Two of these uprights carry a 10 kg arch with sensors over a tow tractor. Each drops over a foot block 33 × 63 mm that may stand 3 mm out of place; the block's base is the datum. At the top, 576 mm up on the centre line, a tube 45 mm wide and 75 mm deep is welded on, leaning inward by 30°. On the inner side, M8 bolts to the chassis pass at 244 and 444 mm, 14.5 mm behind the middle, with their heads inside the upright. A cover strip goes on the outer side with four M4 screws, 44 mm apart across and 304 mm in height, centred at 333 mm. Sensor leads run down inside. 300 a year, and one part should serve left and right.

The tube above sets the outside at 45 × 75 mm. With a 3 mm wall the inside is 39 × 69 mm, which leaves the foot block exactly the 3 mm it may be off, all round, and room for the leads. It is S235 tube, sawn square below and at 15° on top, half of the 30° turn, so that both cut faces match.

The bolt heads sit inside, so each 9 mm hole in the inner wall has a 16 mm hole opposite it in the outer wall. The key reaches in there, and the cover strip hides it later.

On the other side of the tractor the leg is turned by half a turn, which would put the bolts ahead of the middle. I therefore drill both places, 14.5 mm either way, and one part serves both sides.

A 3 mm wall is thin for M4 threads, so the strip's four holes are 6 mm, for rivet nuts. The leg is drilled in a jig.

CAD program (CadQuery, mm):

```python
"""Arch leg. Stands on z = 0, with x looking outward; its holes are symmetric, so that it serves both sides."""

from math import radians, tan

import cadquery as cq

SIDES = (1, -1)  # either way from the middle, along y
CLEAR = {3: 3.4, 4: 4.5, 5: 5.5, 6: 6.6, 8: 9, 10: 11, 12: 13.5}  # ISO 273 clearance holes
RIVET_HOLE = {4: 6, 5: 7}
ACCESS_HOLE = 16
BAND_Z1 = 168
TUBE_W, TUBE_D, TUBE_WALL, TUBE_R = 45, 75, 3, 4
ARCH_KNEE = 750
ARCH_LEAN = 30
ARCH_Y = TUBE_D / 2
LEG_TOP = ARCH_KNEE - TUBE_W / 2 * tan(radians(ARCH_LEAN / 2))  # on the tube's centre line
SPACER_Z = (412, 612)
SPACER_Y = 52
STRIP_Z = 501
STRIP_HOLES = (44, 304)


def grid(at, pitch):
    return [(at[0] + i * pitch[0] / 2, at[1] + j * pitch[1] / 2) for i in (-1, 1) for j in (-1, 1)]


def rounds(spots, d, length):
    """Extrudes circles from the plane of y and z; a positive length is outward."""
    return cq.Workplane("YZ").pushPoints(spots).circle(d / 2).extrude(length)


def box_tube(w, h, thick, r, length, end=0):
    """Rectangular tube along z from 0 to length, w along x; end is its mitre."""
    outer = cq.Workplane("XY").rect(w, h).extrude(length + w).edges("|Z").fillet(r)
    inner = (
        cq.Workplane("XY")
        .rect(w - 2 * thick, h - 2 * thick)
        .extrude(length + w)
        .edges("|Z")
        .fillet(r - thick)
    )
    rise = w * tan(radians(end))
    mitre = (
        cq.Workplane("XZ")
        .polyline([(-w, length - rise), (w, length + rise), (w, length + 2 * w), (-w, length + 2 * w)])
        .close()
        .extrude(h, both=True)
    )
    return outer.cut(inner).cut(mitre)


bolts = [(k * (SPACER_Y - ARCH_Y), z - BAND_Z1) for z in SPACER_Z for k in SIDES]
leg = (
    box_tube(TUBE_W, TUBE_D, TUBE_WALL, TUBE_R, LEG_TOP - BAND_Z1, ARCH_LEAN / 2)
    .cut(rounds(bolts, CLEAR[8], -TUBE_W))
    .cut(rounds(bolts, ACCESS_HOLE, TUBE_W))  # the key reaches in here, under the strip
    .cut(rounds(grid((0, STRIP_Z - BAND_Z1), STRIP_HOLES), RIVET_HOLE[4], TUBE_W))
)

result = leg
```
